We need a buffer for the end stop of a robot's turning base. A steel dog swings up to a fixed iron wall, and the buffer sits between them. Take as datum the upright line where the dog's flat face and the wall's would meet. At first touch the faces stand 36° apart. The dog's face reaches from 6 to 85 mm from the datum, and the wall's covers at least 36 to 86 mm. Both stand on a flat machined floor, and a lug passes 29 mm above it.

In a crash at full speed the buffer must stop about 550 J (my estimate) while the angle closes to half. It is renewed afterwards. Coolant and oil reach it. We need 2,400 a year, two per robot.

The gap is a wedge, so the buffer is one too. Its flanks lie 36° apart and both meet their faces flat, so the rubber between them is squeezed evenly and not at one edge. I mould it in polyurethane rubber of 95 Shore A, which stands oil and large strains.

It is 26 mm high, 3 mm under the passing lug. About 50 cm³ of it lies between the two faces, so 550 J is some 11 J per cm³; that is to be tested. The narrow end starts about 33 mm from the datum, because nearer in there is little rubber to crush.

One M5 screw keeps it in place until a crash, 103 mm out and beyond the dog's tip. The head sinks into an 11 mm counterbore that leaves 5 mm of rubber under it. The sides have 0.5° draft to leave the mould.

With its screw alone, it can shoot out of the gap in a crash. The closing faces push it toward its wide end, and at first touch only a friction of over tan 18° = 0.32 holds it; with oil I reckon on 0.1. 550 J over 18° is some 30 kN on each face, 60 mm from the datum, which at the mean half angle of 13.5° leaves 2 x 30 x (sin 13.5° - 0.1 cos 13.5°), or about 8 kN, to the screw and the 5 mm of rubber under its head. They can't hold that. So I ask the base's designer for an iron shoulder 2 mm behind the buffer's wide end, from the wall round to the middle of the screw, 12 mm thick and 26 mm high; the dog's tip swings clear of it. It needn't go further, as the dog closes toward the wall and the push leans that way, and at one of the two buffers a floor bolt's pocket leaves no room beyond. The end slants, so the 8 kN press on the shoulder with some 10 kN. At half its height that is 130 N m, or about 135 MPa in a foot 40 mm long, where ductile iron yields at some 250. The robot isn't to run without this shoulder. The crash test is to be done with oiled faces.

The model, in FreeCAD:

```python
"""Stop buffer. A wedge between the stop dog and the fixed wall."""

import math
import FreeCAD as App
import Part
from FreeCAD import Vector

CLEAR = {3: 3.4, 4: 4.5, 5: 5.5, 6: 6.6, 8: 9, 10: 11, 16: 18}


def polar(radius, angle, centre=(0, 0)):
    return centre[0] + radius * math.cos(math.radians(angle)), centre[1] + radius * math.sin(math.radians(angle))


def swung(circles, angle, centre=(0, 0)):
    """Circles turned about their origin, which then lies at centre."""
    return [(*polar(v, angle + 90, polar(u, angle, centre)), r) for u, v, r in circles]


def outline(circles, z):
    """A band stretched round circles (u, v, r), which are in counterclockwise order."""
    following = circles[1:] + circles[:1]
    leave = [math.degrees(math.atan2(n[1] - c[1], n[0] - c[0]) - math.acos((c[2] - n[2]) / math.dist(c[:2], n[:2])))
             for c, n in zip(circles, following)]
    edges = []
    for i, (c, after) in enumerate(zip(circles, following)):
        a = leave[i - 1]
        b = a + (leave[i] - a) % 360
        start, middle, end = [Vector(*polar(c[2], angle, c), z) for angle in (a, (a + b) / 2, b)]
        edges.append(Part.Arc(start, middle, end).toShape())
        edges.append(Part.LineSegment(end, Vector(*polar(after[2], b, after), z)).toShape())
    return Part.Wire(edges)


def slab(circles, start, end, draft):
    """A body with that outline at start, which narrows by its draft toward end."""
    inset = abs(end - start) * math.tan(math.radians(draft))
    narrowed = [(u, v, r - inset) for u, v, r in circles]
    return Part.makeLoft([outline(circles, start), outline(narrowed, end)], True, True)


BASE_HIGH = 120
DOG_Z = BASE_HIGH + 2
DOG_LUG_Z = 148
BUFFER_WEDGE, BUFFER_SCREW, BUFFER_HIGH = 36, (103, 0), DOG_LUG_Z - DOG_Z
BUFFER_SIDE = swung([(u, -3, 3) for u in (92, 37)], BUFFER_WEDGE / 2)
BUFFER_PLAN = [(*BUFFER_SCREW, 9)] + BUFFER_SIDE + [(u, -v, r) for u, v, r in reversed(BUFFER_SIDE)]  # from the apex of its wedge; the base still needs a shoulder 2 behind the wide end
DAMPER_FOOT = 5

part = slab(BUFFER_PLAN, 0, BUFFER_HIGH, draft=0.5)
hole = Part.makeCylinder(CLEAR[5] / 2, BUFFER_HIGH + 2, Vector(*BUFFER_SCREW, -1))
counterbore = Part.makeCylinder(5.5, BUFFER_HIGH - DAMPER_FOOT + 1, Vector(*BUFFER_SCREW, DAMPER_FOOT))

result = part.cut(hole).cut(counterbore)
Part.show(result)
```
